Between a wafer robot's track and the load ports, a deck has to cover the machinery below and still let the clean downflow through. It rests only on a 40 mm wide beam, 1,556 mm long, with M4 screws on the beam's middle line at −705, −445, −185, 75, 335 and 595 mm from the machine's centre. Taking that line and the beam's top as zero, the robot's neck passes 137 mm behind it and its track motor 135 mm, its saddle sweeps 6 mm above the beam's top as far forward as 90 mm behind the line, its carriage runs 20 mm below that top, and the ports' door arms sink past 148 mm ahead; the deck bears only its own weight, is wiped with dilute alcohol in a cleanroom, and is made 40 times a year.

Moving parts pass the deck on four sides, so it has to be thin and stay flat. I use 1.5 mm stainless 304, lasered, folded and passivated. It needs no paint, which could chip at the many slot edges or suffer from the wiping.

The sheet's top lies 4.5 mm under the saddle. Both long edges are folded down to 15.5 mm, which keeps them straight over the 1,494 mm length. The rear fold stays 6 mm from the neck, 4 mm from the track motor and 6 mm above the carriage, and the front one 5.5 mm behind the door arms.

From the beam the deck reaches out 111 mm to the rear and about 122 mm to the front. Its own weight bends the rear part by only about 0.05 mm.

Sixty slots of 71 × 12 mm near the front edge let the air down through 0.05 m². They start 38 mm ahead of the beam, so none is blocked by it.

The model, in CadQuery:

```python
"""Front deck.

x = 0 lies 253 ahead of the beam's middle line, y = 0 at the machine's centre, and z = 0 lies 767 below the beam's top.
"""

import cadquery as cq

TUBE = 40
END = 788  # the frame's end faces
LONG_Y = (-END + TUBE, END - TUBE)
PORTAL_X = (-106, -6)
DECK_BEAM_Z = (727, 767)
DECK_BEAM_AT = -253
SHEET = 1.5
BEND = 1.5
CHANNEL_X = (-452, -384)
CLEARANCE = {4: 4.5}

level, edge = DECK_BEAM_Z[1], PORTAL_X[0] - 6
back = CHANNEL_X[1] + SHEET
middle = (back + edge) / 2
length = LONG_Y[1] - LONG_Y[0] - 2

# Bent sheet
inside = (
    cq.Workplane("XY", origin=(middle, 0, level - 14))
    .box(edge - back, length, 14, centered=(True, True, False))
    .edges("|Y and >Z")
    .fillet(BEND)
)
piece = (
    cq.Workplane("XY", origin=(middle, 0, level - 14))
    .box(edge - back + 2 * SHEET, length, 14 + SHEET, centered=(True, True, False))
    .edges("|Y and >Z")
    .fillet(BEND + SHEET)
    .cut(inside)
)

# A row of slots with round corners
slot_x = (-195, edge - 12)
slots = (
    cq.Workplane("XY", origin=((slot_x[0] + slot_x[1]) / 2, 0, level - 1))
    .rarray(1, 24, 1, 60)
    .rect(slot_x[1] - slot_x[0], 12)
    .extrude(SHEET + 2)
    .edges("|Z")
    .fillet(5)
)
piece = piece.cut(slots)

# Clearance holes
screw_holes = (
    cq.Workplane("XY", origin=(DECK_BEAM_AT, -55, level - 1))
    .rarray(1, 260, 1, 6)
    .circle(CLEARANCE[4] / 2)
    .extrude(SHEET + 2)
)
piece = piece.cut(screw_holes)

result = piece
```
